- What it does: gives a 0.6 kg robot grip on smooth floors, tables and a 10° ramp, where the friction needed is about 0.33.
- Datum: wheel axis and mid-plane; plus is outward. The axle runs 22 mm above the floor.
- Hub: a drum 32.2 mm across at +5 mm, tapering to 31.9 mm at −6 mm, then a flange 33 mm across up to +7.5 mm.
- Four barbs on the drum, 35.5 mm across and 24° wide, have a flat face at +5 mm and a ramp toward the inner side.
- Four notches in the drum's rim at −6 mm, midway between the barbs, are 4 mm wide and 2.5 mm deep.
- Inboard, fixed screw heads reach −8.25 mm at 17.7 mm from the axis.
- Load: about 2 N on each wheel, with up to 0.13 N m of torque.
- Pushed on by hand, without glue. Yearly need: 3,000.

Natural rubber grips smooth floors well above the 0.33 needed, and it stretches enough to snap over the barbs. It is pressed in a mould: two halves form the sides and a split ring forms the tread.

The outside is 44 mm, twice the axle's height. The bore is 31.5 mm, so the tyre sits stretched by 2 % on the drum. An inner lip, 1.5 mm thick, lies against the drum's rim and stops the tyre from moving outward. A 2.5 mm bead around the flange rests on the barbs' flat faces and stops it from moving inward. The inner side ends at −7.5 mm, 0.75 mm from the screw heads.

Four lugs, 0.1 mm narrower than the notches, carry the torque, so the drive doesn't depend on friction at the drum. Pockets make room for the barbs. The tread is 10 mm wide with six grooves, 0.4 mm deep, and both shoulders carry 24 lugs each.

The model, in build123d:

```python
"""Tyre. Pushed on from the inner side until its lip meets the drum's rim; its outer bead then snaps over the barbs."""

import math
from build123d import *

UP = (Align.CENTER, Align.CENTER, Align.MIN)
RIGHT, LEFT = SIDES = (-1, 1)
PITCH = 2.54


def row(count, pitch=PITCH):
    return [((k - (count - 1) / 2) * pitch, 0) for k in range(count)]


WHEEL_D = 44
WHEEL_W = 15
FLANGE_D = 33
DRUM_D = 32.2
HUB_WALL = 1.5
DRAFT = 0.75
DRUM_WALL, LIP_W, KEYS, KEY_W, KEY_H = 1.2, 1.5, 4, 4, 2.5
FLANGE_W, BARB_D, BARB_ARC, BARB_LAND, BARB_RAMP, BARB_R = 2.5, 35.5, 24, 0.5, 30, 0.4  # barbs behind the flange keep the tyre from sliding inward
FLANGE_BACK = WHEEL_W / 2 - FLANGE_W
TYRE_STRETCH, TREAD_W, SHOULDER_D, SHOULDER_W = 0.7, 10, 42.6, 13
GROOVES, GROOVE_PITCH, GROOVE_W, GROOVE_DEPTH = 6, 1.5, 0.5, 0.4
LUGS, LUG_DEPTH = 24, 0.6


def notches(play=0):
    """The tyre's lugs sit in these notches in the drum's rim."""
    with BuildPart() as keys:
        with Locations((0, 0, LIP_W - WHEEL_W / 2)):
            with PolarLocations(DRUM_D / 2, KEYS):
                Box(2 * (HUB_WALL - play), KEY_W - play, KEY_H - play, align=UP)
    return keys.part


def barbs(play=0):
    """They stand on the drum, midway between its notches, and sit in pockets of the tyre. play is in degrees."""
    root, flange, tip = (DRUM_D - DRUM_WALL) / 2, FLANGE_D / 2, BARB_D / 2
    land, over = FLANGE_BACK - BARB_LAND, FLANGE_BACK + BARB_R
    foot = land - (tip - root) / math.tan(math.radians(BARB_RAMP))
    with BuildPart() as catches:
        with BuildPart(mode=Mode.PRIVATE) as barb:
            with BuildSketch(Plane.XZ):
                with BuildLine():
                    Polyline((flange, over), (root, over), (root, foot), (tip, land), (tip, FLANGE_BACK), (flange + BARB_R, FLANGE_BACK))
                    TangentArc((flange + BARB_R, FLANGE_BACK), (flange, over), tangent=(-1, 0))
                make_face()
            revolve(axis=Axis.Z, revolution_arc=BARB_ARC + play)
        with PolarLocations(0, KEYS, start_angle=(360 / KEYS - BARB_ARC - play) / 2):
            add(barb.part)
    return catches.part


top, crown, bead, shoulder = WHEEL_W / 2, WHEEL_D / 2, FLANGE_D / 2, (SHOULDER_D / 2, SHOULDER_W / 2)
bore, lip, taper = (DRUM_D - TYRE_STRETCH) / 2, DRUM_D / 2 - HUB_WALL, (WHEEL_W - HUB_WALL - LIP_W) * math.tan(math.radians(DRAFT))
with BuildPart() as tyre:
    with BuildSketch(Plane.XZ):
        with BuildLine():
            Polyline((bead, top), (bead, FLANGE_BACK), (bore, FLANGE_BACK), (bore - taper, LIP_W - top), (lip, LIP_W - top), (lip, -top), (bead, -top))
            for s in SIDES:
                TangentArc((bead, s * top), (shoulder[0], s * shoulder[1]), tangent=(1, 0))
                Line((shoulder[0], s * shoulder[1]), (crown, s * TREAD_W / 2))
            Line((crown, -TREAD_W / 2), (crown, TREAD_W / 2))
        make_face()
        with Locations(*[(crown, z) for z, _ in row(GROOVES, GROOVE_PITCH)]):
            Rectangle(2 * GROOVE_DEPTH, GROOVE_W, mode=Mode.SUBTRACT)
    revolve(axis=Axis.Z)
    add(notches(0.1))
    add(barbs(1), mode=Mode.SUBTRACT)
    for s in SIDES:  # gaps between the shoulder lugs, staggered from side to side
        with BuildPart(mode=Mode.PRIVATE) as gap:
            with BuildSketch(Plane.XZ):
                Polygon(*[(r, s * z) for r, z in [(bead + 0.4, top + 1), (bead + 0.4, top - LUG_DEPTH / 2), (shoulder[0] - LUG_DEPTH, shoulder[1] - LUG_DEPTH / 2),
                                                  (crown - LUG_DEPTH, TREAD_W / 2 + 0.2), (crown + 1, TREAD_W / 2 + 0.2), (crown + 1, top + 1)]], align=None)
            revolve(axis=Axis.Z, revolution_arc=160 / LUGS)
        with PolarLocations(0, LUGS, start_angle=s * 90 / LUGS):
            add(gap.part, mode=Mode.SUBTRACT)

result = tyre.part
```
